- Job: lowest deck of a small quadcopter. It clamps four arms from below and carries flight board, video unit and camera cage.
- Datum: frame centre, x toward the tail, mm.
- Arm screws, M3: (±9.0, ±11.0) and (±20.5, ±24.8). Thrust puts 27 N on each inner one.
- Tail post, M3: (54.8, 0).
- Flight board: M3 on a 20 square centred at x −9.8, or M2 on a 25.5 square set on its corner, centred at x −6.9.
- Video unit: M1.6 on a 25.5 square centred at x 32.6; smaller units M2 on 20.
- Cage, each side: an outer upright, 11.5 to 13 from the centre line, slides on from ahead with a jaw 1.6 high and stops at x −38.5. An inner upright, 10 to 11.5 out, drops in a tab 5 long centred at x −32. Nose blows belong on the outer stop.
- As light as possible; damp grass; 1,000 a year.

The jaw is 1.6 mm high, so 1.5 mm sheet leaves 0.1 mm of play for pushing the cage on by hand. The sheet is woven carbon-fibre epoxy. Phenolic laminate wouldn't conduct under the boards, but it takes up water from damp grass, and with a modulus of about 7 GPa, against some 50 for the carbon sheet, it would have to be ∛(50/7) = 1.9 times as thick to be as stiff, and so 1.7 times as heavy (1.4 against 1.55 g/cm³). At 2.9 mm it wouldn't enter the jaw either. Carbon fibre does conduct, so the boards must stand clear of the plate and no bare joint may touch it. Everything is a through cut, so the plate is drilled and routed in one set-up, with carbide tools and under extraction, as the dust harms lungs and can short electronics.

The outline follows the holes: 4.2 mm radius lobes under the outer arm screws, small ears round the flight board's corner holes, and little between them. Two large windows take out mass under the flight board and the video unit.

At the nose, the front edge at x −38.5 is the stop for the outer uprights, and a prong outside each keeps it from spreading. The tab slots are 5.3 mm long for a 5 mm tab. The spare 0.3 mm lies behind the tab, so a nose blow reaches the front edge and not the tab's neck. Reliefs of 0.6 mm radius clear the corners of stops and slots, so that their ends bear flat.

The part in build123d (millimetres):

```python
"""Bottom plate, cut from 1.5 mm woven carbon-fibre epoxy sheet."""

import math
from build123d import *

PLATE_T = 1.5                           # bottom, top, cage and camera plates
MID_T = 2
ARM_T = 4
SHORT_STANDOFF = 14
LONG_STANDOFF = ARM_T + MID_T + SHORT_STANDOFF
BLEND_R = 1.5                           # where a lobe meets an edge
PUSH = 0.04                             # the pockets between the decks' springy prongs are so much narrower than the cage
SLIP = 0.1                              # play of the stiff jaws, tabs and steps on the bottom plate, which go on by hand
RELIEF_R = 0.6                          # in the corners of these, so that their ends bear flat
M3_HOLE, M2_HOLE, M16_HOLE = 3.2, 2.2, 1.8
ARM_ANGLE = 50.5                        # from the body's long axis
NUT_R = 14.2
STANDOFF_R = 32.2
STANDOFF_LOBE = 4.2
STACK_X, STACK_PITCH = -9.8, 20
WHOOP_X, WHOOP_PITCH = -6.9, 25.5
WHOOP_REACH = WHOOP_PITCH / math.sqrt(2)
EAR_R = 2.6
TAIL_X = 54.8
VIDEO_X = 32.6
VIDEO_PITCH, BAY_PITCH = 25.5, 20       # the tail bay's holes: M1.6 for this video unit, M2 for smaller ones
VIDEO_EAR_R = 2.4                       # round the video unit's holes, under its corners
CAGE_GAP = LONG_STANDOFF                # takes a camera 20 wide
CAMERA_PLATE_Y = CAGE_GAP / 2           # inner face of each plate
CAGE_PLATE_Y = CAMERA_PLATE_Y + PLATE_T
STOP_X = -38.5                          # the bottom plate's front edge: the cage plates butt on it, and it takes a blow on the nose
TAB_X, TAB_L, TAB_ROOM = -32, 5, 0.3    # the camera plate's tab in the bottom plate, and the room behind it, which keeps a blow off its neck
PRONG_Y = CAGE_PLATE_Y + PLATE_T - PUSH / 2
TAIL_END = [(53, 10, 2), (54, 6, 2)]
BOTTOM_EDGE = [(-29.3, 2, 1.5), (-27.9, 4.2, 1.2), (-33, 4.8, 4), (STOP_X, 7.1, 2), (STOP_X, PRONG_Y, 0),
               (-41.5, PRONG_Y, 0.5), (-41.5, 14, 0.4), (-33, 16.2, 10), (-24.8, 18.4, 2), (-22.5, 24, 0),
               (-17, 25.4, 0), (-12, 19.2, 2), (-7.5, 18.6, 0), (-6.6, 17, 0), (-5.6, 12.6, 1.5), (-2, 13.6, 3), (7.6, 14.1, 4), (17.2, 25.4, 0), (23.3, 22.8, 0),
               (17, 15.1, 1.5), (22, 15.1, VIDEO_EAR_R), (27.5, 10.3, 4), (37, 10.3, 6), (45.3, 15.7, VIDEO_EAR_R), *TAIL_END, (58.5, 3, 2)]
BOTTOM_WINDOW = [(-20.8, 0, 3), (-21.8, 3, 2), (-19.8, 6.3, 3), (-15.5, 8.6, 3), (-11, 7.3, 1.5), (-5, 0, 1.5)]
BAY_WINDOW = [(25, -6, 2), (39, -6, 2), (39, 6, 2), (25, 6, 2)]
CABLE_HOLE_AT, CABLE_HOLE = (15, 6.7), 4.6
SIDES = (-1, 1)
CORNERS = [(-1, -1), (-1, 1), (1, 1), (1, -1)]


def on_arms(r):
    """The four places at r along the arms: front left, front right, rear right, rear left."""
    a = math.radians(ARM_ANGLE)
    return [(i * r * math.cos(a), j * r * math.sin(a)) for i, j in CORNERS]


def square(x, pitch):
    return [(x + i * pitch / 2, j * pitch / 2) for i, j in CORNERS]


def flipped(corners):
    return [(x, -y, r) for x, y, r in reversed(corners)]


def both_halves(half):
    """A half outline, closed by its mirror image."""
    return half + flipped([corner for corner in half if corner[1]])


def rounded(corners):
    """A face through corners (x, y, radius)."""
    with BuildSketch(mode=Mode.PRIVATE) as face:
        Polygon(*[(x, y) for x, y, _ in corners], align=None)
        for x, y, r in corners:
            if r:
                fillet(face.vertices().sort_by_distance((x, y, 0))[0], r)
    return face.sketch


def inside_corners(face):
    """The sharp inside corners of a face's outer edge."""
    edges, found = face.outer_wire().edges(), []
    for vertex in face.outer_wire().vertices():
        p = Vector(vertex)
        a, b = [e % 0 if (e @ 0 - p).length < 1e-5 else -(e % 1) for e in edges if min((e @ t - p).length for t in (0, 1)) < 1e-5]
        if (a + b).length > 0.02 and not face.is_inside(p + (a + b).normalized() * 0.05):
            found.append(vertex)
    return found


STACK_HOLES = square(STACK_X, STACK_PITCH)
WHOOP_HOLES = [(WHOOP_X + s * WHOOP_REACH, 0) for s in SIDES] + [(WHOOP_X, s * WHOOP_REACH) for s in SIDES]
BAY_HOLES, VIDEO_HOLES = square(VIDEO_X, BAY_PITCH), square(VIDEO_X, VIDEO_PITCH)
TOP_SCREWS = on_arms(STANDOFF_R) + [(TAIL_X, 0)]
BOTTOM_HOLES = [(VIDEO_HOLES, M16_HOLE), (WHOOP_HOLES + BAY_HOLES, M2_HOLE), (STACK_HOLES + TOP_SCREWS + on_arms(NUT_R), M3_HOLE),
                ([(CABLE_HOLE_AT[0], s * CABLE_HOLE_AT[1]) for s in SIDES], CABLE_HOLE)]

with BuildPart() as plate:
    with BuildSketch() as plan:
        add(rounded(both_halves(BOTTOM_EDGE)))
        with Locations(*on_arms(STANDOFF_R)):
            Circle(STANDOFF_LOBE)
        with Locations(*WHOOP_HOLES):
            Circle(EAR_R)
        with Locations(*[(STOP_X - RELIEF_R, s * PRONG_Y) for s in SIDES]):
            Circle(RELIEF_R, mode=Mode.SUBTRACT)
        fillet(inside_corners(plan.face()), BLEND_R)
        add([rounded(both_halves(BOTTOM_WINDOW)), rounded(BAY_WINDOW)], mode=Mode.SUBTRACT)
        # Slots for the camera plates' tabs, with reliefs across both ends
        with Locations(*[(TAB_X + TAB_ROOM / 2, s * (CAMERA_PLATE_Y + PLATE_T / 2)) for s in SIDES]):
            Rectangle(TAB_L + TAB_ROOM, PLATE_T + SLIP, mode=Mode.SUBTRACT)
            with GridLocations(TAB_L + TAB_ROOM - 2 * RELIEF_R, PLATE_T + SLIP, 2, 2):
                Circle(RELIEF_R, mode=Mode.SUBTRACT)
    extrude(amount=PLATE_T)
    for places, d in BOTTOM_HOLES:
        with Locations(*places):
            Hole(d / 2)

result = plate.part
```
